One screw holds the top of the removable inner panel in an earthed steel surge protector box, and this support carries that screw's standoff off the box's back wall. Measured from the screw's axis and the panel's rear face, the M4 standoff is 8 mm long with a 7.1 mm shank, and the wall lies 62.1 mm behind the panel; the wall is flat for 36 mm to either side, and a plastic base begins 11.9 mm below the axis. The support takes a forward pull of 16 N when someone tugs at the shut door, earths the panel to the box, and is needed 20,000 times a year indoors.

The standoff needs a seat about 55 mm off the back wall that also conducts to earth. A hat stamped from 1.21 mm steel gives both in one piece with four bends, and it welds straight to the steel box.

The crown has a 7.1 mm hole for the standoff, whose rear end finishes flush with the crown's back. The pull passes into two legs 21 mm apart. At the hole the crown bends with 16 × 21/4 = 84 N·mm on a section 14.9 mm wide and 1.21 mm thick, which gives 23 MPa, far below the steel's yield.

The hat is 22 mm wide, so its lower edge is 11 mm below the screw and clears the plastic base by 0.9 mm. Each foot turns outward, where a welding electrode can reach it, and offers 12 mm of flat. The feet end 24.5 mm from the axis, on the flat part of the wall. The bracket is powder coated together with the box, and threads and earth points stay bare.

CAD program (build123d, mm):

```python
"""Bracket. x and z run from the screw's axis, z up; y runs back from the box's front edge.

The inner panel's rear face lies at y = 19.21.
"""

from build123d import *

T, R = 1.21, 1.2  # 18 gauge steel, inner bend radius
DEPTH = 82.5
BRACKET_W, BRACKET_CROWN, BRACKET_FOOT = 22, 21, 14  # hat on the back wall, behind the inner panel's screw
STANDOFF_D, STANDOFF_L = 7.1, 8
PANEL_Y = 18
CUT = Mode.SUBTRACT


def span(size, middle=0):
    return middle - size / 2, middle + size / 2


def bent(path, t=T, r=R):
    """Section of a strip that is bent along this middle line."""
    points = [Vector(p) for p in path]
    ways = [(b - a).normalized() for a, b in zip(points, points[1:])]
    left, right = [], []
    for p, a, b in zip(points, ways[:1] + ways, ways + ways[-1:]):
        out = Vector(0, 0, 1).cross(a + b) * (t / 2 / (1 + a.dot(b)))
        radii = (0, 0) if a is b else (r, r + t) if a.cross(b).Z > 0 else (r + t, r)
        left.append(((p + out).X, (p + out).Y, radii[0]))
        right.append(((p - out).X, (p - out).Y, radii[1]))
    return right + left[::-1]


def plane(axis, at):
    """Sketch plane square to an axis. X: (y, z); Y: (x, z); Z: (x, y)."""
    return {"X": Plane.YZ.offset(at), "Y": Plane.XZ.offset(-at), "Z": Plane.XY.offset(at)}[axis]


def pad(axis, reach, corners, draft=0, mode=Mode.ADD):
    """Sketches corners (u, v, radius) and extrudes them from one level on the axis to another."""
    start, end = (plane(axis, at) for at in reach)
    with BuildSketch(start) as sketch:
        Polygon(*[c[:2] for c in corners], align=None)
        for u, v, *r in corners:
            if any(r):
                fillet(sketch.vertices().sort_by_distance((u, v))[0], r[0])
    way = end.origin - start.origin
    solid = Solid.extrude(sketch.sketch.face(), way)
    if draft:
        flanks = solid.faces().filter_by(start, reverse=True)
        solid = solid.draft(flanks, Plane(start.origin, z_dir=way), draft)
    add(solid, mode=mode)
    return solid


def rounds(axis, reach, places, d, draft=0, mode=Mode.ADD):
    """Round bosses or holes, from one level on the axis to another."""
    start, end = (plane(axis, at) for at in reach)
    way = end.origin - start.origin
    with BuildSketch(*[Plane(start.from_local_coords(p), z_dir=way) for p in places]) as sketch:
        Circle(d / 2)
    extrude(sketch.sketch, way.length, taper=draft, mode=mode)


CROWN_Y = PANEL_Y + STANDOFF_L
BRACKET_SIDE = [(BRACKET_CROWN / 2 + x, y + T / 2) for x, y in ((0, CROWN_Y), (0, DEPTH - 2 * T), (BRACKET_FOOT, DEPTH - 2 * T))]
BRACKET_PATH = [(-x, y) for x, y in BRACKET_SIDE[::-1]] + BRACKET_SIDE

with BuildPart() as bracket:
    pad("Z", span(BRACKET_W), bent(BRACKET_PATH))
    rounds("Y", (CROWN_Y, CROWN_Y + T), [(0, 0)], STANDOFF_D, mode=CUT)

result = bracket.part
```
